The middle length of a prosthetic forearm joins the elbow end to the wrist end and houses the electronics. Distances run from the elbow axis, angles from the outer side toward the thumb.

- Elbow end: shoulder at 94 mm, 41 mm radius; spigot 37.4 mm radius, 21 long, cut away from 107 mm on between -26 and 62 degrees to let the board in. M3 inserts at 100 mm (-34 and 146 degrees) and 110 mm (-44 and 136).
- Wrist end: begins at 173 mm, 37 mm radius; bore 34.4 mm radius, 13.5 deep. Five M3 screws come inward at 180 mm: -20, 18, 108, 198 and 270 degrees.
- Circuit board: 54 x 38 mm, centred at 142 mm, underside 8 mm off the axis, facing 18 degrees; M2.5 screws at ± 23 and ± 15 mm. It goes in from outside.
- Board cover: 66 x 60 mm, centred at 140 mm, same tilt, top 43 mm off the axis, walls 2 mm; M3 screws at 131 and 163 mm on top, 23.8 mm from its middle toward the thumb, and at 122 and 162 mm in its lower skirt, 7.5 mm below the top.

Bending reaches 12 N m. 50 a year.

A tapered tube with brackets inside suits printing at this volume. It is PETG, built upright on its wide end.

The outside runs from 41 to 37 mm radius, flush with both neighbours. The bore at the elbow end is 37.6 mm in radius, 0.2 over the spigot, with a lead-in. At the wrist end the sleeve has its own spigot, 34.2 mm radius, 13 long and 2 thick, with bosses inside for five M3 inserts.

The board goes in through a hatch 55.5 mm long and lands on four brackets with M2.5 inserts. Bosses and lugs beside the hatch take the cover's screws.

The wall is about 2.4 mm. In the full tube 12 N m gives 12,000 / (π × 37² × 2.4) = 1.2 MPa. The hatch takes out 73 degrees of the ring and roughly halves its strength, so the stress beside it is still only about 2 MPa.

The model, in build123d:

```python
"""Sleeve."""

import math
from build123d import *

FACE_X = Rot(0, 90, 0)
FACE_DOWN = Rot(90, 0, 0)


def around(x, angle, r, y=0):
    """A place on a limb's round, looking outward; the angle runs from the outer side toward the thumb's side."""
    return Pos(x, y, 0) * Rot(-angle, 0, 0) * Pos(0, 0, r)


def sunk(seats, depth):
    return [seat * Pos(0, 0, -depth) for seat in seats]


SLIP = 0.2  # printed pieces that push together, a side
LEAD_IN = 0.5
CLEAR = {2.2: 2.6, 2.5: 2.9, 2.9: 3.4, 3: 3.4, 4: 4.5, 6: 6.2}
INSERT_LONG = {2.5: 4, 3: 4, 4: 8}
SLEEVE_X = 94
FRONT_X = 173
WALL = 2.4
SLEEVE_R = (41, 37)
REAR_SPIGOT, FRONT_SPIGOT = (37.4, 21), (34.2, 13)  # radius, length
SPIGOT_WALL = 2
SLEEVE_SEATS = [around(x, angle + half, 39.6) for x, angle in ((100, -34), (110, -44)) for half in (0, 180)]
SLEEVE_GRIP = 2.4
JOINT_X = 180
BOX_W = 60
BOX_TILT = 18
BOX_TOP = 43
BOX_WALL = 2
BOX = around(0, BOX_TILT, 0)
HATCH_W = 40
JOINT_ANGLES = (BOX_TILT + 90, BOX_TILT + 180, -20)
JOINT_INSERTS = [around(JOINT_X, angle, FRONT_SPIGOT[0] - SLIP) for angle in (*JOINT_ANGLES, BOX_TILT, 270)]
LID_SEATS = [BOX * Pos(x, 23.8, BOX_TOP) for x in (131, 163)]
SKIRT_SEATS = [BOX * Pos(x, -BOX_W / 2, 35.5) * FACE_DOWN for x in (122, 162)]
BOARD_X = 142
BOARD_Z = 8
BOARD_L = 54
BOARD_T = 1.6
BOARD = BOX * Pos(BOARD_X, 0, BOARD_Z)
BOARD_HOLES = [(x, y) for x in (-23, 23) for y in (-15, 15)]
BOARD_SEATS = [BOARD * Pos(x, y, BOARD_T) for x, y in BOARD_HOLES]


def block(x, y, z, mode=Mode.ADD, at=Location()):
    """A box between two values on each axis."""
    with Locations(at * Pos(sum(x) / 2, sum(y) / 2, sum(z) / 2)):
        Box(abs(x[1] - x[0]), abs(y[1] - y[0]), abs(z[1] - z[0]), mode=mode)


def span(middle, size):
    return middle - size / 2, middle + size / 2


def boss(seats, d, low, high, mode=Mode.ADD):
    with Locations(*sunk(seats, -(low + high) / 2)):
        Cylinder(d / 2, high - low, mode=mode)


def bore(seats, d, low, high):
    boss(seats, d, low, high, Mode.SUBTRACT)


def screw_holes(seats, d, grip, head, above=6):
    """Clearance holes under spot faces."""
    bore(seats, CLEAR[d], -grip - 0.5, 0.5)
    bore(seats, head, 0, above)


def insert_holes(seats, d, spare=1.5):
    bore(seats, d + 1, -INSERT_LONG[d] - spare, 0.6)


def outline(points, r=0, mode=Mode.ADD):
    face = Face(Wire.make_polygon(points))
    face = face if face.normal_at().Z > 0 else -face
    add(face.fillet_2d(r, face.vertices()) if r else face, mode=mode)


def sector(at, x, half, floor):
    """Cuts a wedge with radial sides along X: half degrees to each side of the frame's z, outward from a flat floor."""
    slope = math.tan(math.radians(half))
    face = Face(Wire.make_polygon([(x[0], side * slope * z, z) for z, side in ((floor, -1), (50, -1), (50, 1), (floor, 1))]))
    add(at * Solid.extrude(face, (x[1] - x[0], 0, 0)), mode=Mode.SUBTRACT)


def turned(profile, axis=Axis.Z):
    """The half section (radius, length) revolved."""
    with BuildPart() as piece:
        with BuildSketch(Plane.XZ if axis == Axis.Z else Plane.XY):
            outline(profile if axis == Axis.Z else [(x, r) for r, x in profile])
        revolve(axis=axis)
    return piece.part


def sleeve_skin(more=0.0):
    return turned([(0, SLEEVE_X), (SLEEVE_R[0] + more, SLEEVE_X), (SLEEVE_R[1] + more, FRONT_X), (0, FRONT_X)], Axis.X)


seat, step = REAR_SPIGOT[0] + SLIP, SLEEVE_X + REAR_SPIGOT[1] + 0.5
r, end = FRONT_SPIGOT[0], FRONT_X + FRONT_SPIGOT[1]
lid, skirt, board = sunk(LID_SEATS, BOX_WALL), sunk(SKIRT_SEATS, BOX_WALL + SLIP), sunk(BOARD_SEATS, BOARD_T)
with BuildPart() as room:
    add(turned([(0, SLEEVE_X), (seat + LEAD_IN, SLEEVE_X), (seat, SLEEVE_X + LEAD_IN), (seat, step), (SLEEVE_R[1] - WALL + 0.3, FRONT_X - 6), (r - SPIGOT_WALL, FRONT_X - 2), (r - SPIGOT_WALL, end), (0, end)], Axis.X))
    for x, y in BOARD_HOLES:  # brackets for the board
        block((x - 3.3, x + (7 if x > 0 else 3.3)), (y - math.copysign(3.3, y), math.copysign(40, y)), (-6.5, 0), Mode.SUBTRACT, BOARD)
    bore(JOINT_INSERTS, 8, -5, 2)
with BuildPart() as sleeve:
    add(sleeve_skin())
    add(turned([(0, FRONT_X), (r, FRONT_X), (r, end - 0.8), (r - 0.8, end), (0, end)], Axis.X))
    sector(BOX, span(BOARD_X, BOARD_L + 1.5), 36.5, 24)  # the hatch
    boss(lid, 7.2, -14, 0)
    with BuildSketch(*[Plane(at * Pos(0, -3, -3.7) * FACE_X) for at in skirt]):  # lugs for the cover's skirt
        RectangleRounded(7.4, 14, 1.5)
    extrude(amount=4, both=True)
    add(room.part, mode=Mode.SUBTRACT)
    block(span(0, BOARD_L + 1.5), span(0, HATCH_W), (0, 30), Mode.SUBTRACT, BOARD)
    screw_holes(SLEEVE_SEATS, 3, SLEEVE_GRIP, 6.4)
    insert_holes(lid + skirt + JOINT_INSERTS, 3, 2.2)
    insert_holes(board, 2.5, 1)

result = sleeve.part
```
